In a roller pump three rollers press a silicone hose against a round track. This part is the track and the pump's housing.

Datum: the rotor's axis, on the floor of the socket in which the part stands.
- The socket is 104.1 mm across and 21 mm deep. A thumb screw holds the part from the side.
- The rollers, 120° apart, sweep a circle of 60.6 mm, from 77 to 107 mm up. The rotor ends at 114 mm.
- The hose is 4.8 mm outside with 1.6 mm walls, centred at 92 mm. It is laid in from above and leaves toward +x, its two legs at y = ±6 mm.
- A clamp for the legs bears on the outside at +x. Its M4 screw is at 77 mm.
- A lid lies on top, with M5 screws at 43 mm radius, at 35° and 155°.
- At least two rollers must always close the hose.
- Washed with disinfectant; 20 a year.

The rollers should squeeze the hose's two walls, 3.2 mm together, by about a sixth. That asks for a gap of 2.7 mm, so the track is 60.6 + 5.4 = 66 mm across. I turn it with the 104 mm outside from 316 hollow bar, which keeps the track true to its socket, and polish it.

The ring is 135 mm high and covers the rotor. From the top a way is milled down to 89 mm, just under the hose, so the hose drops in without being threaded. The way leaves the track on two tangents and narrows to a 22 mm window. The tangents start 57.6° either side of +x, which leaves 245° of full track. With rollers 120° apart, two always press.

The wall is 19 mm thick, enough for the lid's M5 threads in its top and a blind M4 thread for the clamp, which doesn't break into the bore. Two shallow grooves run round the outside.

The model, in FreeCAD:

```python
"""Pump head. The hose is laid in from above; the track runs out to the window on two tangents.
The rotor's axis is z, and the socket's floor lies at z = 243, so heights here are 243 more than those above the floor."""

import math
import FreeCAD as App
import Part
from FreeCAD import Vector

X, Z = Vector(1, 0, 0), Vector(0, 0, 1)
PITCH = {2.5: 0.45, 3: 0.5, 4: 0.7, 5: 0.8, 6: 1, 8: 1.25, 10: 1.5, 16: 2}  # metric coarse threads
LEAD_IN = 0.5

PUMP_H = 228
COLLAR_T = 15
HEAD_D = 104
TRACK_D = 66
HEAD_TOP = 378
HOSE_Z = 335
HOSE_LEAVES = 57.6
HOSE_END = 60
HOSE_FLOOR = 332
HOSE_WINDOW = 22
HEAD_SEAMS = (303, 372)
LID_SCREWS = [App.Rotation(Z, a).multVec(Vector(43, 0, 0)) for a in (35, 155)]


def tap(place, axis, m, depth):
    """A blind tapped hole that goes in against axis, drilled three pitches deeper than its thread."""
    drill = round((m - PITCH[m]) * 20) / 20
    thread = Part.makeCylinder(m / 2, depth, place, -axis)
    return thread.fuse(Part.makeCylinder(drill / 2, depth + 3 * PITCH[m], place, -axis))


def ring(inner_d, outer_d, z0, z1, broken=LEAD_IN):
    """A turned ring about z, with its square corners chamfered."""
    r0, r1, c = inner_d / 2, outer_d / 2, broken
    if c:
        outline = [(r0 + c, z0), (r1 - c, z0), (r1, z0 + c), (r1, z1 - c),
                   (r1 - c, z1), (r0 + c, z1), (r0, z1 - c), (r0, z0 + c)]
    else:
        outline = [(r0, z0), (r1, z0), (r1, z1), (r0, z1)]
    points = [Vector(r, 0, z) for r, z in outline]
    section = Part.Face(Part.makePolygon(points + points[:1]))
    return section.revolve(Vector(0, 0, 0), Z, 360)


def seam_groove(d, z):
    return ring(d - 1, d + 2, z, z + 1, 0)


PUMP_FLOOR = PUMP_H + COLLAR_T
CLAMP_SCREW = Vector(HOSE_END, 0, HOSE_Z - 15)


def off_track(r, y):
    """Where a line that is tangent to radius r leaves it, and where it reaches y."""
    turn = math.radians(HOSE_LEAVES)
    return (r * math.cos(turn), r * math.sin(turn)), ((r - y * math.sin(turn)) / math.cos(turn), y)


floor, half = PUMP_FLOOR, HOSE_WINDOW / 2
side = [*off_track(TRACK_D / 2, half), (HEAD_D, half)]

head = ring(TRACK_D, HEAD_D, floor, HEAD_TOP)
for z in HEAD_SEAMS:
    head = head.cut(seam_groove(HEAD_D, z))

points = [Vector(x, y, HOSE_FLOOR) for x, y in [(x, -y) for x, y in side] + side[::-1]]
way = Part.Face(Part.makePolygon(points + points[:1])).extrude(Vector(0, 0, HEAD_TOP - HOSE_FLOOR))
bends = [e for e in way.Edges if all(abs(v.X - side[1][0]) < 0.01 for v in e.Vertexes)]
head = head.cut(way.makeFillet(5, bends))

for p in LID_SCREWS:
    head = head.cut(tap(p + Vector(0, 0, HEAD_TOP), Z, 5, 10))
head = head.cut(tap(CLAMP_SCREW + Vector(-8, 0, 0), X, 4, 10))

result = head.removeSplitter()
Part.show(result)
```
